This arm carries one front motor of a small quadcopter. One piece must serve both left and right. Distances are from the motor's axis, along the arm.

1. The motor's foot is 26 mm across. Four M3 screws on a 19 mm circle, at 45 degrees to the arm, come up through the arm into it.
2. Under the foot a screw head 5.7 mm across spins with the shaft, and reaches 1.65 mm below the seat.
3. The root lies between two flat plates 8 mm apart, whose edges are 104 mm from the axis. M3 bolts pass through at 112 and 128 mm.
4. Three motor leads, each 2 mm thick, lie side by side on top.
5. The propeller lifts with up to 25 N. The tip may rise 1 mm at most.
6. Low mass matters. It is used outdoors.
7. 6,000 a year.

The plates set the thickness at 8 mm. I rout the arm from 7075 plate and anodise it, because stiffness for little mass decides here.

It is 11 mm wide, which gives the three leads a flat bed. A channel in the underside, 7 mm wide and 6 mm deep, runs from 17 to 105 mm and saves about 10 g. It leaves a 2 mm top and two 2 mm walls. The top stays whole for the leads, and the root is solid where the bolts clamp it.

At the channel's inner end the stress is 25 × 101.5 / 53.5 = 47 MPa, far below yield. The tip rises 25 × 104³ / (3 × 71,000 × 263) = 0.5 mm.

The motor pad is a disc with a 5 mm radius lobe round each screw, so there is metal round the screws and little elsewhere. A 12 mm hole clears the spinning screw head by 3 mm all round. The arm is symmetrical about its length, so it fits either side.

The model, in CadQuery:

```python
"""Front arm."""

import cadquery as cq

M3_CLEAR = 3.2
ARM_T = 8
FRONT_REACH = 128
BOLT_PITCH = 16
ARM_W = 11
ARM_CHANNEL = (7, 6, 17)
CHANNEL_END = 7  # short of the outer bolt
MOTOR_PCD = 19  # four M3 on the usual 19 mm circle of 7 inch motors
LOBE_R = 5
SHAFT_RELIEF = 12
INSIDE_R = 2.5


def is_corner(edge):
    """Whether an upright edge is an inside corner around the motor pad."""
    return -FRONT_REACH / 2 < edge.Center().x < MOTOR_PCD / 2 - 0.1


def motor_pad():
    return (
        cq.Workplane("XY")
        .circle(MOTOR_PCD / 2)
        .extrude(ARM_T)
        .polarArray(MOTOR_PCD / 2, 45, 360, 4)
        .circle(LOBE_R)
        .extrude(ARM_T)
    )


def motor_holes():
    return (
        cq.Workplane("XY")
        .circle(SHAFT_RELIEF / 2)
        .polarArray(MOTOR_PCD / 2, 45, 360, 4)
        .circle(M3_CLEAR / 2)
        .extrude(ARM_T)
    )


def channel(size, reach):
    """Lightens an arm between its motor pad and its root. Arms are built underside up."""
    width, depth, start = size
    end = reach - BOLT_PITCH - CHANNEL_END
    return (
        cq.Workplane("XY", origin=(-(start + end) / 2, 0, ARM_T))
        .slot2D(end - start, width)
        .extrude(-depth)
    )


bolt_holes = (
    cq.Workplane("XY")
    .pushPoints([(-FRONT_REACH, 0), (BOLT_PITCH - FRONT_REACH, 0)])
    .circle(M3_CLEAR / 2)
    .extrude(ARM_T)
)

arm = (
    motor_pad()
    .union(
        cq.Workplane("XY", origin=(-FRONT_REACH / 2, 0, 0))
        .slot2D(FRONT_REACH + ARM_W, ARM_W)
        .extrude(ARM_T)
    )
    .edges("|Z")
    .filter(is_corner)
    .fillet(INSIDE_R)
    .cut(motor_holes())
    .cut(bolt_holes)
    .cut(channel(ARM_CHANNEL, FRONT_REACH))
)

result = arm
```
